Along the top of a 96 V battery pack runs a row of bare poles, and this hood keeps fingers and tools off the half with the minus pole; a second hood butts against its open end. From that end, the poles stand at 150, 250 and 550 mm on one line, 36 mm across and 12 mm high. A copper link 40 mm wide joins the first two, with screw heads up to 30.4 mm above the battery's top. At the third a cable lug leaves squarely to the right, seen from that end, its sleeved barrel 21 mm across and reaching 33.5 mm up. M5 threads lie 50 mm to each side of the line, at 100 and 500 mm; the two pairs are in separate battery modules, whose distance can vary by 1 mm either way. The pack sits in a closed bay, and 24 hoods are needed a year.

Twenty-four hoods a year don't pay for a mould, and the hood must insulate, so it is printed in PA12 powder.

It is a long box, 80 x 595 x 40 mm, with 3 mm walls. Inside there are 37 mm of height, 6.6 more than the tallest screw head needs, and 74 mm of width round the 40 mm link. The far end is closed 42 mm beyond the last pole's centre; the near end is open, since the other hood continues it.

The barrel leaves by a notch in one side wall, 23 mm wide and 34.5 mm high. That gives it 1 mm on each side and above, too little for a finger. The notch is open at the bottom, so the hood drops on after the cable is connected. This leaves a gap 12.5 mm high and 23 mm wide under the barrel, which only the closed bay guards. Once the bay is opened, a finger 12 mm thick or a tool can reach the live lug and pole, so the hood as drawn doesn't keep them off. Filling that gap alone isn't enough, since a rod 4.7 mm thick also passes the round barrel in the notch's square corners. Before the hood is used, a PA12 plate 30 mm wide, 36 mm high and 7 mm thick, with a 23 mm hole centred 23 mm above its foot, must stand on the battery's top just inside the notch. It is threaded on the cable before the lug is crimped on, leaves 1 mm round the barrel, and is held between the lug's flat end, 28 mm from the line of poles, and the hood's wall at 37 mm.

Four feet, 4 mm thick, reach out to the threads. Their round 5.5 mm holes allow an error of only 0.5 mm over the 400 mm between them, but the print can be out by 0.3%, or 1.2 mm, and the modules by 1 mm: 2.2 mm together, so the screws can miss by 1.7 mm. Before the hood is made, the two holes at 100 mm must become slots 5.5 mm wide and 9.5 mm long, along the hood; those at 500 mm stay round and keep the notch on the barrel. A hood that comes out long is trimmed at its open end. The long upper edges are rounded by 3 mm.

The model, in CadQuery:

```python
"""Minus cover. One half of the hood over a pack's poles and links; the lug's sleeved barrel leaves by the notch."""

import cadquery as cq

module_pitch = 400
pole_at = (270, 150)
pole_h = 12
pole_cover = (80, 595, 40)
pole_cover_screws = [(x, y) for x in (-50, 50) for y in (100, 500)]
hood_wall = 3
lug_w = 22
clear = {3: 3.4, 4: 4.5, 5: 5.5, 6: 6.6, 8: 9, 10: 11, 12: 13.5, 16: 17.5, 20: 22}
LOW = (True, True, False)

w, run, h = pole_cover

feet = (
    cq.Workplane("XY")
    .pushPoints(pole_cover_screws)
    .rect(26, 20)
    .extrude(4)
    .edges("|Z")
    .fillet(4)
    .pushPoints(pole_cover_screws)
    .circle(clear[5] / 2)
    .cutBlind(4)
)
cavity = cq.Workplane("XY").box(
    w - 2 * hood_wall, run - hood_wall, h - hood_wall, centered=(True, False, False)
)
notch = (
    cq.Workplane("XY")
    .box(4 * hood_wall, lug_w + 1, pole_h + lug_w + 0.5, centered=LOW)
    .translate((w / 2, module_pitch + pole_at[1], 0))
)

hood = (
    cq.Workplane("XY")
    .box(w, run, h, centered=(True, False, False))
    .edges("|Y and >Z")
    .fillet(hood_wall)
    .union(feet)
    .cut(cavity)
    .cut(notch)
)

result = hood
```
